This toothed lever swings all four fingers of a prosthetic hand together. Yearly need: 200. Datum is the knuckle axis; angles run from the fingertip direction toward the palm, with the hand nearly shut.

- Pivot: bronze bush, 7 mm outside, 4 mm long.
- Driving pinion: 12 teeth, module 0.8, profile shift +0.35, 5 mm wide, 27.2 mm away at 130°. Ratio 4.67.
- Output: a 6 mm hexagonal bar at 17.7 mm, 56.7°, two flats facing sideways to that radius. The lever must slide off it along the axis.
- Thumb linkage: a 3 mm pin at 10.5 mm, 40°.
- Fixed rod, 4 mm, passing through at 7.8 mm, 85°.

It swings 39° back and 1° forward, plus 3° of wind-up at the closed end. Forcing the fingers brings 14.3 N m. It runs greased but unenclosed, inside a glove.

The ratio asks for 56 teeth on a full circle, with a shift of −0.35 to match the pinion. The contact travels 43°, so I keep 11 teeth, about 71°, which leaves some 14° beyond each end of travel.

At overload a tooth carries 14.3 N m / 22.4 mm = 640 N on a 4 mm face, so the steel is 16MnCr5, case-hardened. The blank is cut by laser and the teeth are hobbed. Everything but the teeth stays inside the root circle, so the hob passes freely.

An open fork, 6.04 mm wide, takes the bar. Its cheeks bear on two flats with 14.3 N m / 17.7 mm = 810 N, under 60 MPa. Corners of 1.6 mm radius at its root keep the stress down.

The fixed rod runs in an arc slot 4.6 mm wide, longer than the swing, so it never meets the ends. The 4 mm thickness equals the bush. A 6 mm hole saves weight.

CAD program (CadQuery, mm):

```python
"""Sector gear."""

from math import acos, asin, atan2, cos, degrees, radians, sin, tan
import cadquery as cq


def polar(radius, lean):
    return cq.Vector(radius * sin(radians(lean)), radius * cos(radians(lean)))


def lean_of(vector):
    return degrees(atan2(vector.x, vector.y))


DOWEL_TIGHT = -0.02
ANCHOR_ARM = polar(7.8, 85)  # the fixed rod (anchor rod), from the knuckle
PRESSURE_ANGLE, BACKLASH = 20, 0.06
FINAL_M = 0.8
SECTOR_Z = 56
FINAL_SHIFT = 0.35
SECTOR_T = 4
SECTOR_TEETH = (4, 14)
SECTOR_HUB_R = 6.5
FORK_SPREAD, FORK_CORNER_R, FORK_ROOT_R = 17, 2, 1.6  # the fork that drives the cross bar
SECTOR_HOLE, SECTOR_HOLE_D, ROD_SLOT_W = polar(15, 152), 6, 4.6
FINGER_LEAN = 17
GRIP_RANGE, WIND_UP = (-39, 1), 3  # the thumb stops the fingers, and from there the pads open about 110 mm; the drive has room to wind up in the pinch
BUSH_D = 7
CROSS_AT = cq.Vector(11.3, 13.6)
CROSS_AF = 6
CROSS_FIT = 0.04
ANCHOR_D = 4
BAR_PIN = polar(10.5, 40)  # on the sector, from the knuckle
BAR_PIN_D = 3
CROSS = polar(CROSS_AT.Length, lean_of(CROSS_AT) + FINGER_LEAN)


def belt(*wheels):
    """The outline of a belt laid anticlockwise round (centre, radius) pairs; a negative radius is a hollow, 0 a corner."""
    runs = []
    for (a, ra), (b, rb) in zip(wheels, wheels[1:] + wheels[:1]):
        out = lean_of(b - a) + 90 + degrees(asin((rb - ra) / (b - a).Length))
        runs.append((a + polar(ra, out), b + polar(rb, out), out))
    _, start, before = runs[-1]
    outline = cq.Workplane("XY").moveTo(start.x, start.y)
    for (centre, radius), (leave, end, after) in zip(wheels, runs):
        if radius:
            wrap = -((before - after) % 360) if radius > 0 else (after - before) % 360
            outline = outline.threePointArc(centre + polar(radius, before + wrap / 2), leave)
        outline = outline.lineTo(end.x, end.y)
        before = after
    return outline.close()


def teeth(module, count, shift, addendum):
    """The outline of an involute gear with a tooth on +X."""
    pitch_r = module * count / 2
    base_r = pitch_r * cos(radians(PRESSURE_ANGLE))
    tip_r = pitch_r + addendum
    root_r = pitch_r - module * (1.25 - shift)
    middle_r = 0.6 * root_r + 0.4 * tip_r

    def involute(r):
        return degrees(tan(acos(base_r / r)) - acos(base_r / r))

    at_base = 90 / count + degrees((shift * module * tan(radians(PRESSURE_ANGLE)) - BACKLASH / 2) / pitch_r) + involute(pitch_r)

    def flank(r, hand, middle):
        return polar(r, middle + hand * (at_base - involute(r)))

    start = flank(root_r, 1, 90)
    outline = cq.Workplane("XY").moveTo(start.x, start.y)
    for k in range(count):
        middle = 90 - 360 * k / count
        outline = (
            outline
            .threePointArc(flank(middle_r, 1, middle), flank(tip_r, 1, middle))
            .threePointArc(polar(tip_r, middle), flank(tip_r, -1, middle))
            .threePointArc(flank(middle_r, -1, middle), flank(root_r, -1, middle))
            .threePointArc(polar(root_r, middle - 180 / count), flank(root_r, 1, middle - 360 / count))
        )
    return outline.close()


def tip_diameter(module, count, shift=0.0):
    return module * (count + 2 + 2 * shift)


def arc_slot(radius, first, last, width, pin):
    """A slot about the origin whose ends meet that pin at these two leans."""
    spare = degrees((width - pin) / 2 / radius)
    first, last = first + spare, last - spare
    middle = (first + last) / 2
    inner, outer = radius - width / 2, radius + width / 2
    start = polar(outer, first)
    return (
        cq.Workplane("XY")
        .moveTo(start.x, start.y)
        .threePointArc(polar(outer, middle), polar(outer, last))
        .threePointArc(polar(radius, last) + polar(width / 2, last + 90), polar(inner, last))
        .threePointArc(polar(inner, middle), polar(inner, first))
        .threePointArc(polar(radius, first) + polar(width / 2, first - 90), start)
        .close()
    )


def sector_blank():
    """The sector before its teeth are cut. All but the teeth lies inside the root circle."""
    tip_r = tip_diameter(FINAL_M, SECTOR_Z, -FINAL_SHIFT) / 2
    root_r = tip_r - 2.25 * FINAL_M - 0.2
    first, last = (90 + 360 * (k + half) / SECTOR_Z for k, half in zip(SECTOR_TEETH, (-0.5, 0.5)))
    prongs = [(polar(root_r - FORK_CORNER_R, lean_of(CROSS) + way * FORK_SPREAD), FORK_CORNER_R) for way in (1, -1)]
    body = belt((cq.Vector(0, 0), SECTOR_HUB_R), (polar(root_r, last), 0), (polar(root_r, first), 0), *prongs).extrude(SECTOR_T)
    start = polar(tip_r, last)
    rim = (
        cq.Workplane("XY")
        .lineTo(start.x, start.y)
        .threePointArc(polar(tip_r, (first + last) / 2), polar(tip_r, first))
        .close()
        .extrude(SECTOR_T)
    )
    return body.union(rim)


def rod_slot():
    """Lets the anchor rod through, which never meets its ends."""
    lean = lean_of(ANCHOR_ARM)
    return arc_slot(
        ANCHOR_ARM.Length, lean - GRIP_RANGE[1] - 2 * WIND_UP, lean - GRIP_RANGE[0] + WIND_UP, ROD_SLOT_W, ANCHOR_D
    ).extrude(SECTOR_T)


def fork_slot():
    """Its cheeks bear on two flats of the cross bar."""
    return (
        cq.Workplane("XY")
        .center(0, CROSS.Length + 0.4 * CROSS_AF)
        .rect(CROSS_AF + CROSS_FIT, 2 * CROSS_AF)
        .extrude(SECTOR_T)
        .edges("|Z")
        .fillet(FORK_ROOT_R)
        .rotate((0, 0, 0), (0, 0, 1), -lean_of(CROSS))
    )


SECTOR_HOLES = {"bush": (cq.Vector(0, 0), BUSH_D), "bar pin": (BAR_PIN, BAR_PIN_D + DOWEL_TIGHT)}

part = (
    sector_blank()
    .intersect(teeth(FINAL_M, SECTOR_Z, -FINAL_SHIFT, addendum=FINAL_M).extrude(SECTOR_T))
    .cut(rod_slot())
    .cut(fork_slot())
)
for centre, diameter in (*SECTOR_HOLES.values(), (SECTOR_HOLE, SECTOR_HOLE_D)):
    part = part.cut(cq.Workplane("XY").center(centre.x, centre.y).circle(diameter / 2).extrude(SECTOR_T))

result = part
```
